The robot's cables must twist as its waist turns, so they hang free down the waist's axis. They need a guide that also holds up the plate from which they hang.

The guide stands on a flanged foot plate with a 70 mm opening and ends under a 4 mm top plate, 683 mm higher. Both are welded on. The hanging bundle is 34 mm thick and turns half a turn each way; it mustn't catch on an edge at the foot. Around the foot are four M6 screws on a 102 mm circle, with 10 mm heads, and a key has to reach them from above.

At the top, allow for 150 N sideways, which is the cables' weight in a 3 g shunt. It's covered from the weather. Ten a year.

A round tube of S355, 76 × 3 mm, sawn square to 683 mm, is all this needs.

Its 70 mm bore equals the foot plate's opening, so the bundle meets no step, and 34 mm of cable has 18 mm of room all round to twist in.

The outside follows from the screws. Their heads begin 46 mm from the axis and the tube ends at 38, which leaves 8 mm beside each head for the key to come down.

Strength is no issue: 150 N at 683 mm is 102 N m, and a section modulus of 12.1 cm³ makes that 8.5 MPa. The 3 mm wall is there for the welds at both ends.

The model, in OpenSCAD:

```openscad
// Mast tube, upright on the waist's axis. z = 0 is the mounting face of the robot's base; the tube's foot stands at z = -43, on the foot plate.

$fn = 96;

base_floor = -55;
sleeve_flange = 8;
mast_plate = 4;
mast_d = 76;
mast_wall = 3;
mast_foot = base_floor + sleeve_flange;
mast_top = 640;

translate([0, 0, mast_foot + mast_plate])
    linear_extrude(height = mast_top - mast_foot - mast_plate)
        difference() {
            circle(d = mast_d);
            circle(d = mast_d - 2 * mast_wall);
        }
```
